- Joins a hand knob to the cam that sets a mower's cutting height, and carries the cutter's weight of 10 N.
- Datum: top face of the tower's neck. A bore of 10.25 mm runs from there to −8.4, where the tower's ceiling is.
- Cam: base at −57.5, hub top at −53; bore 10.15 mm with a flat 3.6 mm from the axis. It is pressed downward.
- Knob: hub from 3.3 to 12; bore 10.3 mm, flat 3.65 mm from the axis, on the same side as the cam's. An M4 screw enters from above.
- A sliding eye uses the 10 mm diameter between −52 and −14, and reaches −12.5 when the cutter is pushed up against the mower's floor.
- It turns 300° by hand with about 0.2 N m, must not drift with vibration, and must not be pushed up or fall out.
- Wet from below. 20,000 a year.

Everything sits on one axis, so this is a turned bar: 10 mm, 72 mm long, in stainless 303, which cuts freely and stands the damp.

Weight pulls it down, so it hangs by a clip that rests on the neck, in an 8 mm groove just above the datum. A second groove at −57.5 takes a clip under the cam. Pushes from below end at a 14 mm collar, 0.3 mm under the tower's ceiling and above the eye's highest point.

Against drift there is a groove for an O-ring inside the neck. It is 7.8 mm across, so a 1.5 mm cord is squeezed by about a fifth in the 10.25 mm bore and adds steady friction.

One milled flat at each end, 3.5 mm from the axis and on the same side, sets cam and knob to each other, so the pointer cannot be fitted wrongly. The top is tapped M4 for 9 mm.

CAD program (CadQuery, mm):

```python
"""Height spindle. Heights are measured from the lawn: the brief's datum, the top of the neck, lies at z = 188 (COVER_Z)."""

import cadquery as cq

WALL = 3
COVER_Z = 188
CAM_Z = 130.5
CAM_HUB_Z = 135
SPINDLE, SPINDLE_FLAT, SPINDLE_COLLAR, COLLAR_Z, SPINDLE_TOP_Z = 10, 3.5, 14, 176, 200
TOWER_Z = 182.6
KNOB_Z = 191
FRICTION_Z = 184


def spindle_profile():
    """The height spindle from its tail upward: a clip's groove, the collar, and a journal with grooves for the friction ring and a clip."""
    r, collar, tail, top = SPINDLE / 2, SPINDLE_COLLAR / 2, CAM_Z - 2.7, SPINDLE_TOP_Z
    return [(r - 0.5, tail), (r, tail + 0.5), (r, CAM_Z - 1.05), (4, CAM_Z - 1.05), (4, CAM_Z), (r, CAM_Z), (r, COLLAR_Z),
            (collar, COLLAR_Z), (collar, TOWER_Z - WALL - 0.3), (r, TOWER_Z - WALL - 0.3), (r, FRICTION_Z - 1), (3.9, FRICTION_Z - 1), (3.9, FRICTION_Z + 1), (r, FRICTION_Z + 1),
            (r, COVER_Z), (4, COVER_Z), (4, COVER_Z + 1.05), (r, COVER_Z + 1.05), (r, top - 0.5), (r - 0.5, top)]


def make_height_spindle():
    tail, top = spindle_profile()[0][1], SPINDLE_TOP_Z
    part = (
        cq.Workplane("XZ")
        .polyline([(0, tail), *spindle_profile(), (0, top)])
        .close()
        .revolve(360, (0, 0), (0, 1))
    )
    for z0, z1 in ((tail, CAM_HUB_Z), (KNOB_Z, top)):  # one flat each clocks cam and knob
        part = part.cut(
            cq.Workplane("XY", origin=(SPINDLE_FLAT, 0, z0))
            .box(10 - SPINDLE_FLAT, 20, z1 - z0, centered=(False, True, False))
        )
    for d, depth in ((4, 9), (3.3, 12)):
        part = part.cut(cq.Workplane("XY", origin=(0, 0, top)).circle(d / 2).extrude(-depth))
    return part


result = make_height_spindle()
```
